Four quadcopter arms, 9 mm wide and lying at 49 degrees to the cross axis, need a plate on top to clamp them against the base. It drops over eight M3 screws that already stand upright at (±15.25, ±15.25) and (±18.8, ±23.8) mm from the craft's centre (x across, y toward the tail), and tapped metal straps then press on it with 670 N per screw. Thrust squeezes it lengthwise with about 210 N. Upright guards fill x = ±14 to ±15.5 from y = -39.8 to -27, so it must keep clear of them. The yearly need is 2,000, at low cost, for outdoor use.

It is a clamp plate under light stress, so I rout it from 2 mm phenolic laminate in one hold.

A lobe follows each arm to 35.7 mm from the centre, which covers the outer screw. One edge of the lobe is flush with the arm's edge. The other stands 5.8 mm from the arm's centre line, to leave material round the offset outer hole, and still passes the guard's corner with 0.35 mm when centred.

Wide curves join the lobes and leave the plate about 30 mm across at its narrowest, so 210 N gives 210 / (30 × 2) = 3.5 MPa.

The holes are 3.4 mm. Eight screws stand at once, each leaning a little, and 0.4 mm of play lets the plate drop over them all. The upper edge has a 0.4 mm chamfer.

The model, in build123d:

```python
"""Middle plate."""

import math
from build123d import *

PLATE_T = 2
ARM_ANGLE = 49  # of each arm, from the cross axis
STACK = 30.5  # the standard square of flight controllers, for M3
EYE = (18.8, 23.8)  # outer clamp screw


def turned(point, angle):
    c, s = math.cos(math.radians(angle)), math.sin(math.radians(angle))
    return (point[0] * c - point[1] * s, point[0] * s + point[1] * c)


def on_arm(along, across, radius, end=1):
    """A corner of a plate, measured along and across the rear (end = 1) or front (-1) arm on the +x side."""
    x, y = turned((along, across), ARM_ANGLE)
    return (x, end * y, radius)


def pair(x, y):
    return [(x, y), (-x, y)]


def four(x, y):
    return pair(x, y) + pair(x, -y)


def about_y(half):
    """All corners of an outline that is symmetric about the y axis."""
    return half + [(-x, y, r) for x, y, r in reversed(half) if x]


STACK_HOLES = four(STACK / 2, STACK / 2)
EYE_HOLES = four(*EYE)
SIN_ARM, COS_ARM = math.sin(math.radians(ARM_ANGLE)), math.cos(math.radians(ARM_ANGLE))
ARM_W = 9
LOBE_REACH, LOBE_INNER, MIDDLE_WAIST_R, MIDDLE_END_R = 35.7, 5.8, 28, 15
MIDDLE_CHAMFER = 0.4
MIDDLE_HOLE = 3.4  # it drops over eight standing screws at once
MIDDLE_CORNERS = about_y([(0, -LOBE_INNER / COS_ARM, MIDDLE_END_R),
                          on_arm(LOBE_REACH, LOBE_INNER, 6.5, -1), on_arm(LOBE_REACH, -ARM_W / 2, 3.5, -1),
                          (ARM_W / 2 / SIN_ARM, 0, MIDDLE_WAIST_R),
                          on_arm(LOBE_REACH, -ARM_W / 2, 3.5), on_arm(LOBE_REACH, LOBE_INNER, 6.5),
                          (0, LOBE_INNER / COS_ARM, MIDDLE_END_R)])


def outline(corners):
    """The face inside straight edges through corners (x, y, radius)."""
    with BuildSketch() as sketch:
        with BuildLine():
            FilletPolyline(*[c[:2] for c in corners], radius=[c[2] for c in corners], close=True)
        make_face()
    return sketch.sketch


with BuildPart() as plate:
    extrude(outline(MIDDLE_CORNERS), PLATE_T)
    chamfer(plate.edges().group_by(Axis.Z)[-1], MIDDLE_CHAMFER)
    with Locations(*STACK_HOLES, *EYE_HOLES):
        Hole(MIDDLE_HOLE / 2)

result = plate.part
```
